Two legs of a folding road sign swing from each end of its steel bar, one on each side of it. This part joins them to the bar. The datum is the point where the bar's end narrows to a tang.

- The painted bar is 1.55 mm thick. Its tang runs 12.8 mm outward, tapering from 4.5 to 4 mm, and points 14° down. Above the tang the bar runs on 10.7 mm outward, its lower edge parallel to the tang and 4.8 mm from the tang's middle. The bar's corners have a radius of 0.75 mm. The tang's tip can be upset after fitting.
- Each leg is 12 × 2 mm strip with a round end and a 4.3 mm hole. It swings from lying back along the bar to 108° open, and must stop there.
- A 4 mm rivet with a 9 mm head presses each leg down through a 10 mm disc spring with 500 N.
- Each foot brings 6.7 N at 194 mm from its rivet, or 1.3 N m.
- The sign's lower edge runs level, 8 mm above the datum.
- Rain and road salt.
- 600,000 a year.

Slots, stops and bar seat in one small piece suit die-cast zinc at this volume. Both leg slots, the slit for the bar and the tang's socket open toward the middle of the bar, so one slide forms them all, with 1.2° of draft.

The block is 31 mm wide, 25 mm long and 9.6 mm high. Each slot is 2.3 mm high at its narrow end, and its end wall is slanted 18° so that the open leg lies flat against it. A 10.3 mm well from above takes the spring and the rivet's head, and the leg is pressed on the lower jaw whatever the slot measures.

Four crush ribs take up the play on the painted bar. Ribs 1.55 mm apart would only touch it, so they close to 1.45 mm at the slit's closed end and pinch the bar by 0.1 mm there. With 0.5° of draft they open to 1.69 mm at the mouth, where a bar rolled a little thick can still start. They bite over the last 5.7 mm, so the block is pressed home before the tang's tip is upset. The top is trimmed level 7.3 mm above the datum; left whole, its inner end would all but touch the sign.

The part in CadQuery (millimetres):

```python
"""Hinge block. The origin is the datum; x runs outward along the tang, so in use the block is tilted 14° from the way it is drawn."""

from math import cos, radians, tan
import cadquery as cq

PIVOT_Z = 105
DRAFT = 1
BAR_R = 0.75
TANG_W = 4
HINGE_Z, HINGE_TILT = PIVOT_Z - 25, 14
BLOCK_W, BLOCK_H, BLOCK_IN, BLOCK_OUT, BLOCK_TOP, WELL_D = 31, 9.6, 14, 11, PIVOT_Z - 17.7, 10.3
LEG_Y, SLOT_H, SPINE, WALL_X, BLOCK_HOLE = 8.5, 2.3, 5, 7.5, 4.2
SLIT, SOCKET, SLOT_DRAFT = 1.75, TANG_W + 0.15, 1.2
GRIP_RIB, GRIP_PITCH, GRIP_GAP, GRIP_DRAFT = 1, 6.6, 1.45, 0.5  # four crush ribs pinch the painted bar at the slit's closed end
TANG_ROOT = TANG_W + 2 * BLOCK_OUT * tan(radians(SLOT_DRAFT))
LEG_W = 12
LEG_OPEN = 108
SPLAY = radians(LEG_OPEN - 90)
STOP_X = LEG_W / 2 / cos(SPLAY) + (BLOCK_W / 2 - LEG_Y) * tan(SPLAY)  # where the open leg's edge leaves its stop


def post(x, y, d, foot, top, taper=DRAFT):
    """A drafted round, d across at its foot; top may lie below foot."""
    height = abs(top - foot)
    return cq.Solid.makeCone(
        d / 2,
        d / 2 - height * tan(radians(taper)),
        height,
        cq.Vector(x, y, foot),
        cq.Vector(0, 0, top - foot),
    )


def slot(x, y, height, width):
    """A sharp-cornered slot that starts at x and widens toward -x."""
    length = 2 * BLOCK_W
    growth = 2 * length * tan(radians(SLOT_DRAFT))
    return (
        cq.Workplane("ZY", origin=(x, y, 0))
        .rect(height, width)
        .workplane(offset=length)
        .rect(height + growth, width + growth)
        .loft(ruled=True)
    )


def block_hollows():
    """All open toward the middle of the bar: the leg slots, the slit that straddles the bar, and its tang's socket."""
    slot_y = (SPINE + BLOCK_W / 2) / 2
    hollows = slot(STOP_X, slot_y, SLOT_H, BLOCK_W / 2).union(slot(STOP_X, -slot_y, SLOT_H, BLOCK_W / 2))

    # the end wall, slanted so that the open legs lie flat against it
    y = BLOCK_W / 2 - (STOP_X - WALL_X) / tan(SPLAY)
    wall = (
        cq.Workplane("XY")
        .polyline([(WALL_X, -y), (STOP_X, -BLOCK_W / 2), (STOP_X, BLOCK_W / 2), (WALL_X, y)])
        .close()
        .extrude(BLOCK_H, both=True)
    )
    hollows = hollows.cut(wall)

    hollows = hollows.union(slot(0, 0, BLOCK_H + 2, SLIT)).union(slot(BLOCK_OUT, 0, SOCKET, SLIT))

    # room for the corners of the bar
    corners = (
        cq.Workplane("XZ")
        .pushPoints([(0, z) for z in (-BLOCK_H / 2, -TANG_ROOT / 2, TANG_ROOT / 2, BLOCK_H / 2)])
        .polygon(4, 2 * BAR_R)
        .extrude(SLIT / 2, both=True)
    )
    ribs = (
        cq.Workplane("ZY")
        .rarray(GRIP_PITCH, GRIP_GAP + 0.7, 2, 2)
        .rect(GRIP_RIB, 0.7)
        .extrude(BLOCK_IN, taper=GRIP_DRAFT)
    )
    return hollows.union(corners).cut(ribs)


block = (
    cq.Workplane("XY", origin=((BLOCK_OUT - BLOCK_IN) / 2, 0, 0))
    .sketch()
    .rect(BLOCK_IN + BLOCK_OUT, BLOCK_W)
    .vertices()
    .fillet(1.5)
    .finalize()
    .extrude(BLOCK_H / 2, taper=DRAFT)
    .faces(">Z")
    .edges()
    .fillet(0.8)
)
block = block.union(block.mirror("XY", (0, 0, 0)))

# level under the sign's lower edge
above = (
    cq.Workplane("XY")
    .box(2 * BLOCK_W, 2 * BLOCK_W, 2 * BLOCK_H, centered=(True, True, False))
    .translate((0, 0, BLOCK_TOP - HINGE_Z))
    .rotate((0, 0, 0), (0, 1, 0), -HINGE_TILT)
)
block = block.cut(above).cut(block_hollows())

for d, way in ((BLOCK_HOLE, -1), (WELL_D, 1)):  # the rivet's head and its disc spring go down the well, onto the leg
    for y in (LEG_Y, -LEG_Y):
        block = block.cut(cq.Workplane(obj=post(0, y, d, way, way * BLOCK_H, -DRAFT)))

result = block
```
